- Shaft of a servo motor, up to 6,000 rpm. Datum: flange face on the axis, z to the rear, mm.
- Coupling: plain 19 k6 end, z = -40 to 0, centre hole DIN 332-D M6.
- Front bearing: bore 20, z = 8 to 22. A pressed collar sits before it, from z = 0.
- Rotor core: bore 22.06, z = 35 to 65, with a pressed 3 mm disc at each end; key 6 x 6 x 28 centred at z = 50.
- Rear bearing: bore 15, z = 71 to 82, then a 15 x 1 circlip.
- Resolver rotor: bore 10, z = 87 to 103.1, held by an M8 x 0.75 nut 4 high.
- A fixed wall stands at z = 110.5.
- Loads: 400 N sideways at z = -20, 100 N along the axis, 8.5 N m.
- 1,500 a year.

Everything on this shaft slides on from one end or the other, so the diameters step down both ways from a 27 mm body at z = 22 to 32. Its front face stops the bearing and its rear face the first disc.

Stress doesn't ask for more than C45. The front bearing carries the highest bending, 400 N × 35 mm = 14 N m, or 18 MPa at 20 mm diameter.

I turn it from both ends with stock on the seats, mill the keyway 3.5 mm deep, and grind the seats between centres. An undercut 0.3 mm deep, just before the collar, lets the wheel run out. Three shoulders have 0.5 mm fillets.

The resolver's seat ends at z = 102, which is 1.1 mm short of its rotor, so the nut clamps the rotor and not the shaft's step. The thread ends at z = 108.5, 2 mm before the wall.

CAD program (CadQuery, mm):

```python
"""Shaft. Origin: on the axis, in the plane of the flange face."""

import math
import cadquery as cq

EDGE = 0.5  # broken edges and lead-ins
LEAD_IN = 1  # chamfer at the coupling end, and the cone up to the front bearing's seat
SEAT_PLAY = 0.01  # g6 in the resolver's rotor
SEAT_GRIP = 0.01  # k6 on the shaft end and under the rotor
BEARING_GRIP = 0.006  # k5 in a bearing's inner ring
PITCH = {2.5: 0.45, 3: 0.5, 4: 0.7, 5: 0.8, 6: 1}
FRONT_BEARING = (20, 47, 14)
FRONT_BEARING_Y = 8
FRONT_SHOULDER_Y = FRONT_BEARING_Y + FRONT_BEARING[2]
SHEET = 0.5
SHEETS = 60
STACK_Y = 35
STACK = SHEET * SHEETS
STACK_END_Y = STACK_Y + STACK
CORE_BORE = 22
DISC_T = 3
KEY_B = 6
KEY_L = 28
KEY_SHAFT = 3.5
KEY_Y = STACK_Y + STACK / 2
REAR_BEARING = (15, 35, 11)
REAR_BEARING_Y = 71
WAVE_Y = REAR_BEARING_Y + REAR_BEARING[2]
CIRCLIP_GROOVE = 14.3
CIRCLIP_SLOT = 1.1
RESOLVER_Y = 87
RESOLVER_BORE = 10
NUT_M = 8
END_D, END_L = 19, 40  # IEC 60072 shaft end, k6
UNDERCUT_R, UNDERCUT_DEEP, UNDERCUT_Y = 2.5, 0.3, -1.25  # the grinding wheel's run-out before the collar
CENTRE_M, CENTRE_THREAD, CENTRE_DRILL = 6, 16, 21  # centre hole DIN 332-D M6
CENTRE_BORE, CENTRE_BORE_L, CENTRE_MOUTH = 6.4, 5, 9.6
TAIL_D, TAIL_L, TAIL_MOUTH = 2, 3.5, 4  # rear centre hole
BODY_D, BACK_D, SHAFT_END_Y = 27, 20, 108.5
CORE_Y, CORE_END_Y = STACK_Y - DISC_T, STACK_END_Y + DISC_T + EDGE
STUB_END_Y, NECK_D, NECK_W = 102, 6.8, 1.5  # thread relief


def broken(profile):
    """A turned outline of (diameter, z) corners; a third number chamfers that corner."""
    points = []
    for n, (d, z, *size) in enumerate(profile):
        if not size:
            points.append((d, z))
            continue
        for other in (profile[n - 1], profile[(n + 1) % len(profile)]):
            share = size[0] / math.hypot((other[0] - d) / 2, other[1] - z)
            points.append((d + (other[0] - d) * share, z + (other[1] - z) * share))
    return points


def turned(profile):
    """The outline revolved about Z."""
    points = [(d / 2, z) for d, z in broken(profile)]
    return cq.Workplane("XZ").polyline(points).close().revolve(360, (0, 0, 0), (0, 1, 0))


END_FIT, CORE_FIT = END_D + SEAT_GRIP, CORE_BORE + SEAT_GRIP
FRONT_FIT, REAR_FIT = FRONT_BEARING[0] + BEARING_GRIP, REAR_BEARING[0] + BEARING_GRIP
STUB_FIT = RESOLVER_BORE - SEAT_PLAY
SHAFT_FRONT = [(END_FIT - 2 * LEAD_IN, -END_L), (END_FIT, LEAD_IN - END_L), (END_FIT, 0), (FRONT_FIT, LEAD_IN),
               (FRONT_FIT, FRONT_SHOULDER_Y), (BODY_D, FRONT_SHOULDER_Y, 0.3), (BODY_D, CORE_Y)]
SHAFT_REAR = [(NUT_M - 2 * EDGE, SHAFT_END_Y), (NUT_M, SHAFT_END_Y - EDGE), (NUT_M, STUB_END_Y), (STUB_FIT, STUB_END_Y, 0.3),
              (STUB_FIT, RESOLVER_Y), (REAR_FIT, RESOLVER_Y, EDGE), (REAR_FIT, REAR_BEARING_Y), (BACK_D, REAR_BEARING_Y),
              (BACK_D, CORE_END_Y), (CORE_FIT, CORE_END_Y, EDGE), (CORE_FIT, CORE_Y)]
SHOULDERS, SHOULDER_R = [(FRONT_FIT, FRONT_SHOULDER_Y), (CORE_FIT, CORE_Y), (REAR_FIT, REAR_BEARING_Y)], 0.5
SHAFT_GROOVES = [(CIRCLIP_GROOVE, WAVE_Y, CIRCLIP_SLOT), (NECK_D, STUB_END_Y, NECK_W)]  # root, front wall, width

shaft = (
    turned([(0, -END_L), *SHAFT_FRONT, *SHAFT_REAR[::-1], (0, SHAFT_END_Y)])
    .edges("%CIRCLE")
    .filter(lambda e: any(abs(2 * e.radius() - d) + abs(e.Center().z - z) < 0.01 for d, z in SHOULDERS))
    .fillet(SHOULDER_R)
)
for root, z, width in SHAFT_GROOVES:
    shaft = shaft.cut(turned([(root, z), (BODY_D, z), (BODY_D, z + width), (root, z + width)]))

undercut = (
    cq.Workplane("XZ")
    .moveTo(END_FIT / 2 - UNDERCUT_DEEP + UNDERCUT_R, UNDERCUT_Y)
    .circle(UNDERCUT_R)
    .revolve(360, (0, 0, 0), (0, 1, 0))
)
shaft = shaft.cut(undercut)

shaft = (
    shaft.faces("<Z").workplane().cskHole(CENTRE_BORE, CENTRE_MOUTH, 60, CENTRE_BORE_L)
    .faces("<Z").workplane().hole(CENTRE_M, CENTRE_THREAD)
    .faces("<Z").workplane().hole(CENTRE_M - PITCH[CENTRE_M], CENTRE_DRILL)
    .faces(">Z").workplane().cskHole(TAIL_D, TAIL_MOUTH, 60, TAIL_L)
)

keyway = (
    cq.Workplane("YZ", origin=(CORE_BORE / 2 - KEY_SHAFT, 0, KEY_Y))
    .slot2D(KEY_L, KEY_B, 90)
    .extrude(KEY_B)
)

result = shaft.cut(keyway)
```
